A hot wire that cuts foam blocks to length is held at each end by an arm on a vertical slide. This part stands on the slide and supports the arm.

- Slide: a 9.5 mm plate on a linear-guide carriage with four M5 threads, 8 mm deep, 32 mm apart across and 36 mm apart in height. The plate has matching 5.5 mm holes. Part, plate and carriage are to be held together by the same four fixings, reached from behind.
- Arm: a flat plate welded on top, its underside 73 mm above the carriage's centre.
- The wire's end is 79 mm behind the slide plate and 69 mm to one side; pull and drag come to 20 N.
- Light, as it rises and falls with every cut.
- 80 a year.

With 20 N on the arm, strength decides nothing; low weight and access to the screws do. I use S235 rectangular tube, 50.8 x 63.5 mm with a 3 mm wall, sawn to 146 mm. That puts the top at the required 73 mm and the carriage's centre at mid-height, and the steel welds directly to the arm.

The front wall has four 5.5 mm holes on the 32 x 36 mm pattern. The rear wall has 9.5 mm holes in line with them, so an M5 screw's 8.5 mm head and its key pass through. The heads bear on the inside of the front wall, and the tube isn't squeezed.

An M5 x 20 screw passes 3 mm of wall and 9.5 mm of plate. The remaining 7.5 mm goes into the carriage's 8 mm thread without bottoming.

CAD program (CadQuery, mm):

```python
"""Carrier. Stands behind the slider plate; the runner's screws hold both."""

import cadquery as cq

CLEAR = {4: 4.5, 5: 5.5, 6: 6.6, 8: 9, 10: 11}
RUNNER_HOLES = [(x, z) for x in (-16, 16) for z in (-18, 18)]
CARRIER_W = 50.8
CARRIER_D = 63.5
CARRIER_H = 146
CARRIER_WALL = 3


def tube(w, d, h, wall):
    """Feature: a length of rectangular tube about the origin."""
    bore = cq.Workplane("XY").box(w - 2 * wall, d - 2 * wall, h).edges("|Z").fillet(wall / 2)
    return cq.Workplane("XY").box(w, d, h).edges("|Z").fillet(1.5 * wall).cut(bore)


carrier = (
    tube(CARRIER_W, CARRIER_D, CARRIER_H, CARRIER_WALL)
    .copyWorkplane(cq.Workplane("XZ", origin=(0, -CARRIER_D / 2, 0)))
    .pushPoints(RUNNER_HOLES)
    .circle(CLEAR[5] / 2)
    .cutBlind(-2 * CARRIER_WALL)
    .copyWorkplane(cq.Workplane("XZ", origin=(0, CARRIER_D / 2, 0)))
    .pushPoints(RUNNER_HOLES)
    .circle(9.5 / 2)
    .cutBlind(2 * CARRIER_WALL)  # for screw and key
)

result = carrier
```
